- Ties together the two side plates of a robot's shin. The knee servo drives only the inner plate, with up to 1.3 N·m, and the outer one must follow it.
- Plates: inner faces 50.2 mm apart, each with M2 clearance holes. From the knee axis (y back, z up) these are at (−12, −26), (−3.5, −21) and (6, −26).
- Above, the knee servo's corner sweeps a 13.5 mm radius round the knee axis. With the knee bent its full 120°, the thigh's side walls, on both sides of the servo, reach lower: to z = −14.1 as far back as y = 14, and lower still behind that.
- Below, the ankle block sweeps 44 mm round the ankle axis, at z = −73.5.
- The outer plate's rear edge steps in to y = 9 above the bridge, and in a full squat the knee servo's lead passes behind it.
- Screws go in from outside the plates.
- 400 a year, for indoor robots that fall over.

Ahead of y = 14 there are 73.5 − 14.1 − 44 = 15.4 mm of height between the thigh's side walls and the ankle's sweep. A channel lying open side down fits there: its web spans the shin and its two flanges lie flat on the plates. I fold it from 1.2 mm 5052 aluminium.

The web's top is at z = −15.5, 2 mm under the knee servo's path and 1.4 mm under the thigh's side walls in a full squat. The flanges end at z = −29, half a millimetre above the ankle block's highest point. The bridge is 24 mm deep and stops at y = 9, level with the outer plate's edge.

Each flange takes three screws that are not in line, so the plates cannot rock on it. The threads are drawn inward into collars, which give 2 mm of thread and leave the outer faces flat. The channel is the same from side to side and fits both legs.

The model, in FreeCAD:

```python
"""Shin bridge."""

import math

import FreeCAD as App
import Part
from FreeCAD import Vector

T = 1.2
BEND_R = 1.2
B = BEND_R + T  # from a fold's outer corner to where the wall is flat
FOLD_HOLE = 1.6  # the row of holes that marks each fold
TAP = 2
COLLAR_D, COLLAR_H = TAP + T, 0.8  # each tapped hole is drawn out to one diameter of thread
FOLD_PLAY = 0.25  # between a servo and each of two folded walls
SERVO_L = 39
SERVO_W = 20
HALF = SERVO_W / 2  # also from the output to the near end
TAIL = SERVO_L - HALF
HORN_GAP = 2  # between the plate that holds a servo and the plate that its horn turns
CHEEK_AT = T + HORN_GAP
FLANGE_T = 0.5
FLOAT = 0.45  # each way along the pivot, for the scatter of both brackets' folds and of the horn's seat
PIVOT_GAP = FLANGE_T + FLOAT
NEAR, FAR = -HALF - FOLD_PLAY, TAIL + FOLD_PLAY
NEAR_HORN = NEAR - CHEEK_AT
FAR_PIVOT = FAR + T + PIVOT_GAP
SHIN_IN, SHIN_OUT = NEAR_HORN - CHEEK_AT, FAR_PIVOT + T + PIVOT_GAP
SHIN_SCREWS = [(-12, -26), (-3.5, -21), (6, -26)]
SHIN_BRIDGE_Z, SHIN_BRIDGE_BACK = -15.5, 9


def channel(half, first, last, root, foot):
    """The bridge and its two walls with their folds, drawn in x and z and extruded along y."""

    def at(x, z):
        return Vector(x, first, z)

    def bend(side, radius, start, end):
        """A fold's arc, from one angle to the other."""
        points = []
        for degrees in (start, (start + end) / 2, end):
            a = math.radians(degrees)
            points.append(at(side * (half - B) + radius * math.cos(a), root + radius * math.sin(a)))
        return Part.Arc(*points).toShape()

    top, under = SHIN_BRIDGE_Z, SHIN_BRIDGE_Z - T
    wire = Part.Wire([
        Part.makeLine(at(-half, foot), at(-half, root)),
        bend(-1, B, 180, 90),
        Part.makeLine(at(B - half, top), at(half - B, top)),
        bend(1, B, 90, 0),
        Part.makeLine(at(half, root), at(half, foot)),
        Part.makeLine(at(half, foot), at(half - T, foot)),
        Part.makeLine(at(half - T, foot), at(half - T, root)),
        bend(1, BEND_R, 0, 90),
        Part.makeLine(at(half - B, under), at(B - half, under)),
        bend(-1, BEND_R, 90, 180),
        Part.makeLine(at(T - half, root), at(T - half, foot)),
        Part.makeLine(at(T - half, foot), at(-half, foot)),
    ])
    return Part.Face(wire).extrude(Vector(0, last - first, 0))


half, first, last, root = (SHIN_OUT - SHIN_IN) / 2, -15, SHIN_BRIDGE_BACK, SHIN_BRIDGE_Z - B
foot = -29
bridge = channel(half, first, last, root, foot)

# the lower corners of both walls
corners = [e for e in bridge.Edges
           if abs(e.CenterOfMass.z - foot) < 1e-4 and abs(e.Length - T) < 1e-4]
bridge = bridge.makeFillet(2, corners)

collars, cutters = [], []
pitch = 14
length = last - first
count = int((length - 5) // pitch) + 1
for side in (-1, 1):
    way = Vector(-side, 0, 0)
    for y, z in SHIN_SCREWS:
        collars.append(Part.makeCylinder(COLLAR_D / 2, COLLAR_H, Vector(side * (half - T), y, z), way))
        cutters.append(Part.makeCylinder(TAP / 2, T + COLLAR_H + 2, Vector(side * (half + 1), y, z), way))
    for k in range(count):
        spot = Vector(side * (half - B), first + length / 2 + (k - (count - 1) / 2) * pitch, root)
        cutters.append(Part.makeCone(FOLD_HOLE / 2 - 0.35, FOLD_HOLE / 2 + 0.35, B + 0.6, spot, Vector(side, 0, 1)))  # folding flares each hole

result = bridge.multiFuse(collars).cut(cutters).removeSplitter()
Part.show(result)
```
